A drawer's left side slides on this piece, and the drawer below presses up against it when open. Heights are from the axis of a 28 mm cross rail, depths from the same axis. The piece is fixed to a plywood wall; the drawer side, 12 mm thick, runs 12 mm from that wall with its lower edge at +24 mm. The drawer below tops out at −25 mm. When shut, the drawer's front has its inner face at 8 mm depth and must be stopped there.

Screws of 4 mm come through the wall at height 0, depths 116 and 266 mm, and stand out 21 mm. A 30 × 18 mm stop rail crosses at 86 mm depth, its underside 2 mm above the lower drawer. Rear lashings begin at 366 mm. Leaning on an open drawer puts 350 N down at the front end and about 215 N up from below. We need 1,200 a year.

Sliding wear and a hard-loaded front end call for beech with its grain along the length, waxed. It is sawn to a 24 mm thickness and routed.

The running face is at +24 mm. Beside it stands a lip 11 mm wide and 8 mm high, which guides the drawer side with 1 mm of play. The underside at −23 mm gives the lower drawer 2 mm.

At the front, a notch clears the cross rail and leaves a nose reaching 10 mm forward to the drawer's front, which it stops. With 350 N at its tip the nose bends at about 7 MPa, since the lip stiffens it.

A second notch, 30.2 mm wide with 5 mm corners, takes the stop rail. Two 3 mm pilots receive the screws. The rear end stops at 358 mm, which leaves room to wind the lashings.

The part in CadQuery (millimetres):

```python
"""Left runner, lying on the face that meets the wall: x is the depth and y the height, both from the cross rail's axis, and z runs out from the wall."""

import cadquery as cq

DEPTH = 382  # between the centres of the arches
PITCH = 182
MID_Y = DEPTH / 2
PLAY = 0.2  # in glued joints
PILOT_D = 3
FRONT_Y = 8  # inner face
WALL_T = 12
FLOOR_T = 4
INNER_D = 345
INNER_H = 119
FLOOR_Z, BOX_Z = 10, 24  # groove above the box's edge, box above the level
BOX_H = FLOOR_Z + FLOOR_T + INNER_H
STROKE = 240
SLIDE_PLAY, KICK_PLAY = 1, 2
RUNNER_W = 24
LIP_H = 8
LIP_W = RUNNER_W - WALL_T - SLIDE_PLAY
KICK_Z = BOX_Z + BOX_H + KICK_PLAY - PITCH
NOSE_Y, NOSE_Z = 18, 17  # the nose reaches over the cross rail and stops the drawer's front
CASE_SCREW_YS = (MID_Y - 75, MID_Y + 75)
OUTER_END = 358  # rear end; leaves room to wind the lashings
BUTTON_T = 12
STOP_W, STOP_H, STOP_R = 30, 18, 5
STOP_Y = FRONT_Y + INNER_D - BUTTON_T - STROKE - STOP_W / 2


def notch(x, width, height):
    """A cutter with rounded corners, centred on the runner's lower edge."""
    return (
        cq.Workplane("XY", origin=(x, KICK_Z, 0))
        .rect(width, 2 * height)
        .extrude(RUNNER_W)
        .edges("|Z")
        .fillet(STOP_R)
    )


runner = (
    cq.Workplane("XY", origin=(FRONT_Y, KICK_Z, 0))
    .box(OUTER_END - FRONT_Y, BOX_Z + LIP_H - KICK_Z, RUNNER_W, centered=False)
    .cut(notch(0, 2 * NOSE_Y, NOSE_Z - KICK_Z))
    .cut(notch(STOP_Y, STOP_W + PLAY, STOP_H))
)

lip_clearance = cq.Workplane("XY", origin=(0, BOX_Z, LIP_W)).box(
    3 * DEPTH, LIP_H, RUNNER_W, centered=(True, False, False)
)
runner = runner.cut(lip_clearance)

# pilots for the screws that come through the wall
runner = (
    runner.faces(">Z")
    .workplane(origin=(0, 0, 0))
    .pushPoints([(y, 0) for y in CASE_SCREW_YS])
    .hole(PILOT_D)
)

result = runner
```
